A robot's folding column drops into an open well in its base. This part closes the well's rear end.
- Datum: centre of the base at floor level, y rearward, z up, in mm.
- The well's bottom is a plate with its top at z 295, with M4 threads at x ±100, y 299.
- Side walls: inner faces at x ±130, ending at y 287.
- A lift-up cover lies above, underside at z 482. It is lifted straight up and lowered back without seeing this part.
- The column needs everything in front of y 285.
- Load: a hand or a dropped carton; no working load.
- Seen from outside, so it should match white covers. 50 a year.

A wall held only at its bottom edge wants a foot, and the column leaves no room for one inside the well. So the sheet is bent once, with the foot pointing rearward. The wall's front face stands at y 285, and the screws lie behind it, where they are reached with the cover raised.

I use 2 mm 5052, which bends without cracking at an inside radius of one thickness. The foot runs back to y 307 and has two 4.5 mm holes at y 299, so the screw heads clear the bend.

The wall is 256 wide, 2 mm short of each side wall, and can be dropped in without scraping their paint. It ends at z 481.5, half a millimetre under the cover, so the cover never rests on it. White powder coat finishes it.

The part in CadQuery (millimetres):

```python
"""Well end."""

import cadquery as cq

PANEL_GAP = 0.5
CLEARANCE = {2: 2.4, 2.5: 2.9, 3: 3.4, 4: 4.5, 5: 5.5, 6: 6.6, 8: 9, 10: 11}  # ISO 273
PLATE_Z = (283, 295)
WELL_X = 130
WELL_Y = (-351, 285)
LINER_T = 2
WELL_END_SCREW = (100, 299)
DECK_Z = 485
FORMED_T = 3

LINER_Y = WELL_Y[1] + LINER_T
FLANGE_Y = LINER_Y + 20
FLANGE_Z = PLATE_Z[1] + LINER_T
TOP_Z = DECK_Z - FORMED_T - PANEL_GAP

# A bent sheet: the inside radius is one thickness
result = (
    cq.Workplane("YZ", origin=(2 - WELL_X, 0, 0))
    .polyline([
        (FLANGE_Y, PLATE_Z[1]),
        (WELL_Y[1], PLATE_Z[1]),
        (WELL_Y[1], TOP_Z),
        (LINER_Y, TOP_Z),
        (LINER_Y, FLANGE_Z),
        (FLANGE_Y, FLANGE_Z),
    ])
    .close()
    .extrude(2 * (WELL_X - 2))
    .edges(cq.selectors.NearestToPointSelector((0, LINER_Y, FLANGE_Z)))
    .fillet(LINER_T)
    .edges(cq.selectors.NearestToPointSelector((0, WELL_Y[1], PLATE_Z[1])))
    .fillet(2 * LINER_T)
)

# Screw holes in the flange
u, v = WELL_END_SCREW
result = (
    result.copyWorkplane(cq.Workplane("XY", origin=(0, 0, FLANGE_Z)))
    .pushPoints([(u, v), (-u, v)])
    .hole(CLEARANCE[4])
)
```
